Inside a drone's battery a stack of four pouch cells must sit without rattling and still be free to swell, and pairs of this part fill the space above and below the stack. Each gap lies between a cell face, 39.6 mm wide with edges rounded by 1.8 mm and 94 mm long, and a plastic wall, and narrows from 2.7 mm at the tail end to 1.8 mm at the front. The stack may grow by 3 mm in height over its life, shared between top and bottom. Two insulated copper straps, 10 mm wide, 0.3 mm thick when bare and laid on each other, run along the middle of the top cell with a 0.2 mm flex over them, and must stay uncovered. 1.2 million pieces are needed a year.

A soft pad that gives way as the cells grow is wanted here, so it is foam, die-cut from adhesive sheet and stuck to the cell before the case goes on.

At 2.5 mm thick it is squeezed by about 0.6 mm at its front end, and only its last 10 mm or so toward the tail lie free. When the cells have swollen fully, about 0.4 mm is left at the tight end. The foam must therefore be a soft, light grade, and a sample should be tried at that squeeze. The straps and their flex need 0.8 mm, though, and their insulation comes on top. They run on past the pads to the cell's front end, where a plain wall leaves only 0.3 mm, so the swollen top cell would press them against it, with at least 0.5 mm too little room. The case's designer is therefore asked to raise the wall between the pads, in a strip 11 mm wide and of unchanged thickness, by 0.7 mm at the cell's front end, fading to nothing at its tail end. That leaves 0.2 mm for the insulation, and the gap still narrows by 0.2 mm toward the front, so that the case can leave its mould. This is a draft of only 0.12°, so the core must be polished lengthwise there. A strip that widened toward the front would lock the case on the core, so the designer of the straps is asked to keep them on each other as far as the cell's front end, and to part them toward their poles only beyond it. The pads lie beside the strip, and keep their squeeze.

Each pad is 12 mm wide and 70 mm long. A pair set 11.5 mm either side of the middle leaves an 11 mm lane for the straps and stays on the flat of the cell. The length stops 12 mm short of each end of the cell. Corners of 3 mm radius are less apt to peel than sharp ones.

CAD program (OpenSCAD, mm):

```openscad
// Cell foam.

$fn = 96;

FOAM_SIZE = [12, 70, 2.5];
FOAM_R = 3;

// A centred rectangle with round corners.
module outline(size, radius) {
    offset(r = radius)
        square([size[0] - 2 * radius, size[1] - 2 * radius], center = true);
}

linear_extrude(height = FOAM_SIZE[2])
    outline(FOAM_SIZE, FOAM_R);
```
